In our two-finger gripper each finger is swung by a pair of these, one on either side of a 20 mm thick link. Please design the piece.

Datum is the fixed pivot, a 4.94 mm steel pin on which it turns from +8° to −30.5°. At (3.4, −17.7) a 4 mm steel pin takes the drive. At (26, 27) and (35, 29) two more 4 mm pins tie the pair and the link into one rigid body. All three 4 mm pins are ISO 2338, 26 mm long, and have no other retention. The drive pushes along X with up to 112 N on each piece. Between the link's flank and the gripper's wall there is 3.5 mm, and the piece must rub on neither. Dry indoor use; 6,000 a year.

All the work is in one plane, so this is a flat plate: 7075-T6, laser-cut, with reamed holes. The 3.5 mm space sets the thickness at 3 mm, which leaves room for 0.3 mm at the link and 0.2 mm at the wall. But the plates alone don't hold the pair and its link in the middle: they would slide 0.2 mm along the pivot pin, and then a plate would rub on the wall. So a bought shim washer, 5 × 10 × 0.1 mm, goes on the pivot pin between each plate and the wall, which leaves 0.1 mm of play on each side. At the end of that play the plate runs on the washer, 0.1 mm off the wall.

The outline is a bent bar 10 mm wide with round ends, running through the four holes, with its inner corners eased. The worst section is at the pivot, where the drive gives 112 × 18 = 2,016 N mm. With a 5 mm hole in 10 mm of width, the section modulus is 3 × (10³ − 5³) / 60 = 44 mm³, so the stress is 46 MPa.

The pivot hole is 5 mm, free on its pin. The other three are reamed to 3.98 mm, so the pins press in and stay without clips. The plate is anodised black with those three holes plugged, since a layer of 0.01 to 0.02 mm would narrow them by as much; the pivot hole stays free with it.

CAD program (CadQuery, mm):

```python
"""Crank. The fixed pivot, the brief's datum, lies at x = 62, y = 30; the plate stands on z = 0."""

import math
import cadquery as cq

CRANK_PIVOT = (62, 30)
KNUCKLE_PINS = ((88, 57), (97, 59))
CHEEK_T = 3  # leaves 0.2 mm at the wall, where a 0.1 mm shim washer goes on the pivot pin
EYE = 5
LEVER = 18
LEVER_ANGLE = 11
PIN_TIGHT = 3.98


def sin(a):
    return math.sin(math.radians(a))


def cos(a):
    return math.cos(math.radians(a))


LEVER_PIN = (
    CRANK_PIVOT[0] + LEVER * cos(LEVER_ANGLE - 90),
    CRANK_PIVOT[1] + LEVER * sin(LEVER_ANGLE - 90),
)


def bar(a, b):
    """A bar with round ends about the spots a and b."""
    dx, dy = b[0] - a[0], b[1] - a[1]
    return (
        cq.Workplane("XY")
        .center((a[0] + b[0]) / 2, (a[1] + b[1]) / 2)
        .slot2D(math.hypot(dx, dy) + 2 * EYE, 2 * EYE, math.degrees(math.atan2(dy, dx)))
        .extrude(CHEEK_T)
    )


body = (
    bar(LEVER_PIN, CRANK_PIVOT)
    .union(bar(CRANK_PIVOT, KNUCKLE_PINS[0]))
    .union(bar(*KNUCKLE_PINS))
)

# the inner corners of the two bends
inner_corners = cq.selectors.NearestToPointSelector(
    (67.4, 28.4, CHEEK_T / 2)
) + cq.selectors.NearestToPointSelector((90.6, 52.4, CHEEK_T / 2))
body = body.edges("|Z").edges(inner_corners).fillet(4)

result = (
    body.faces(">Z")
    .workplane(origin=(0, 0, 0))
    .pushPoints([LEVER_PIN, *KNUCKLE_PINS])
    .hole(PIN_TIGHT)
    .pushPoints([CRANK_PIVOT])
    .hole(5)
)
```
